We need a spring on the hinge of a steriliser's lid, right of the middle, that helps to lift the lid. It should give about 1.9 N m with the lid shut and still push a little at 80°, fully open.

All positions are from the hinge's axis and the lid's middle plane. The shaft is 15.95 mm thick, and the spring may fill it from 20 to 98 mm to the right. Its fixed end is held by a 7 mm hole in a plate that lies 52 to 58 mm below the axis; the hole is 34 mm to the right and 9.5 mm behind. On the way down is an 8 mm hole in the deck, 11.5 mm behind the axis. The moving end pushes up against a crossbar on the lid. With the lid shut, the bar's underside is 13 mm above the axis, from 30 to 50 mm in front.

Show the spring as fitted, with the lid 43° open. The place is wiped with ethanol. Order quantity is 300 a year.

A coil round the shaft needs no pivots of its own. It is wound from 3 mm stainless spring wire, right-handed, so that closing the lid winds it tighter.

The mean radius is 11.5 mm. One leg then drops straight through the deck's hole and bears on the rear edge of the plate's hole, and the other lies flat under the crossbar. Inside, the coil clears the shaft by 2 mm.

At 43° open it has 9.1 turns. Unloaded it stands 52° further open, so 15° of wind remain at 80° and 95° are reached when shut. That gives 190,000 × 3⁴ / (64 × 23 × 9.1) × 1.66 rad = 1.9 N m, and 32 × 1,900 / (π × 3³) = 720 MPa, about half of the wire's strength. Fewer turns would raise both.

The pitch of 5.5 mm keeps the coils 2.5 mm apart, so they do not rub. The legs are 63 mm, to end 5 mm below the plate, and 45 mm, to reach under the bar.

The part in CadQuery (millimetres):

```python
"""Right torsion spring.

The origin lies on the hinge's axis, 34 mm right of the lid's middle plane.
z runs along the axis to the right, x points to the rear and y up.
"""

from math import ceil, cos, pi, radians, sin
import cadquery as cq

POSE = 43
TORSION_R = 11.5
TORSION_WIRE = 3
TORSION_PITCH = 5.5
TORSION_TURNS = 9
TORSION_LEGS = (63, 45)
TORSION_ANGLE = 360 * TORSION_TURNS + 90 - POSE
X = cq.Vector(1, 0, 0)
Y = cq.Vector(0, 1, 0)


def polar(r, angle, z=0):
    return cq.Vector(r * cos(radians(angle)), r * sin(radians(angle)), z)


def swept(path, d):
    """Wire along a path of lines and arcs."""
    mouth = cq.Plane(path[0].startPoint(), normal=path[0].tangentAt(0))
    return cq.Workplane(mouth).circle(d / 2).sweep(cq.Wire.assembleEdges(path), transition="transformed")


def coiled(radius, pitch, angle, legs):
    """The path of a right-hand coil about z, in tangent arcs, with a leg square to z at each end."""
    arcs = 2 * ceil(angle / 120)
    start = X * radius
    way = cq.Vector(0, 2 * pi * radius, pitch).normalized()
    foot = start - way - Y
    path = [
        cq.Edge.makeLine(foot - Y * (legs[0] - 2), foot),
        cq.Edge.makeTangentArc(foot, Y, start),
    ]
    for turn in (angle * k / arcs for k in range(1, arcs + 1)):
        end = polar(radius, turn, pitch * turn / 360)
        path.append(cq.Edge.makeTangentArc(start, way, end))
        start, way = end, path[-1].tangentAt(1)
    level = polar(1, angle + 90)
    foot = start + way + level
    path.append(cq.Edge.makeTangentArc(start, way, foot))
    path.append(cq.Edge.makeLine(foot, foot + level * (legs[1] - 2)))
    return path


result = swept(coiled(TORSION_R, TORSION_PITCH, TORSION_ANGLE, TORSION_LEGS), TORSION_WIRE)
```
